- What it does: carries the rubber splash skirt along one side of a scrubber's brush deck. One pattern should serve left and right.
- Datum: the skirt's rear end, and the floor with the deck raised.
- Skirt: 4 mm rubber, 475 mm long, from 25 to 80 mm high, with six 4.5 mm holes at 65 mm height, the first 25 mm from the end, then every 85 mm. It lies on the outer face and is changed from outside.
- Deck supports: two M5 screws through 14 mm spacers, 70 and 372 mm from the datum, 138 mm high.
- Load: the hem drags sideways with 25 N in turns.
- Constant spray and grit.
- 800 a year.

The skirt needs a straight backing along its whole length, while its two supports are well above it. I cut both from one flat 3 mm S235 sheet: a strip from 48 to 88 mm high, with two tapering tabs that rise to 151 mm. A flat part with no handed features fits either side.

The strip leaves 23 mm of rubber free below it to bend on the floor. Its six 5.4 mm holes take M4 clinch nuts on the inner face, so a worn skirt is changed from outside with one key.

The 25 N drag at the hem acts 113 mm below the support screws: 2.8 N m on two tabs. Beside the 5.5 mm holes they have about 75 mm³ together, so 38 MPa. The edges are broken before coating, because hands meet them and powder thins on a sharp edge.

The part in CadQuery (millimetres):

```python
"""Skirt rail. X runs forward from a point 90 mm behind the skirt's rear end, Z up from the floor with the deck raised; Y = 0 is the middle of the sheet."""

import cadquery as cq

SKIRT_X = (90, 565)
SKIRT_TABS = (160, 462)
TAB_Z = 138
STRIP_Z = 65
THICKNESS = 3

STRIP_X = [SKIRT_X[0] + 25 + 85 * k for k in range(6)]

tabs = [p for x in SKIRT_TABS[::-1] for p in ((x + 24, 88), (x + 13, TAB_Z + 13), (x - 13, TAB_Z + 13), (x - 24, 88))]
tab_roots = cq.selectors.BoxSelector((SKIRT_X[0] + 1, -THICKNESS, 87), (SKIRT_X[1] - 1, THICKNESS, 89))

result = (
    cq.Workplane("XZ")
    .polyline([(SKIRT_X[0], 48), (SKIRT_X[1], 48), (SKIRT_X[1], 88), *tabs, (SKIRT_X[0], 88)])
    .close()
    .extrude(THICKNESS / 2, both=True)
    .edges("|Y").edges(tab_roots).fillet(5)
    .edges("|Y and >Z").fillet(10)
    .edges("|Y and (<X or >X)").fillet(3)
    .faces("<Y").workplane(origin=(0, 0, 0))
    .pushPoints([(x, STRIP_Z) for x in STRIP_X])
    .hole(5.4)
    .faces("<Y").workplane(origin=(0, 0, 0))
    .pushPoints([(x, TAB_Z) for x in SKIRT_TABS])
    .hole(5.5)
)
```
